Could you do a small closing plug? An aluminium wheel cap on an outdoor trolley has a 22 mm round hole in the middle of its outer face. The wall there is 4 mm thick, with a 30 mm wide hollow behind it. The plug keeps mud and rain out of that hollow.

It must push in by thumb, stay in while the wheel turns at 176 rpm over rough grass, and come out again with a fingernail or a blunt blade. The cap's face is flat out to 36 mm across. People brush against it going through gates, so please keep it within 2 mm of that face. Nothing else loads it. We need 3,000 a year.

A soft plug can seal and hold by its own squeeze, so I mould it in TPE and need no ring, glue or thread.

Its spigot is 22.5 across for the 22 mm hole, so it is pressed in by half a millimetre. It reaches 3.5 mm into the 4 mm wall, with a short taper at the end to start it by thumb. The spigot is hollow and about 2.2 mm thick, so it gives as it goes in; a solid one would be much stiffer.

A flange 26 across covers the hole's edge and gives a blade something to lift. It stands only 1 mm proud, with a bevelled rim that doesn't catch on clothes. The mould parts under the flange.

The model, in build123d:

```python
"""Hub plug."""

from build123d import *

CAP_HOLE = 22


def half_section(outside, bore=None):
    bore = bore or [(0, outside[0][1]), (0, outside[-1][1])]
    with BuildSketch(Plane.XZ) as section:
        Polygon(*outside, *bore[::-1], align=None)
    return section.sketch


outside = [(CAP_HOLE / 2 - 0.3, -3.5), (CAP_HOLE / 2 + 0.25, -3), (CAP_HOLE / 2 + 0.25, 0), (13, 0), (12.98, 0.6), (12.5, 1)]
bore = [(9.2, -3.5), (9, -1), (0, -1), (0, 1)]

with BuildPart() as piece:
    revolve(half_section(outside, bore), Axis.Z)

result = piece.part
```
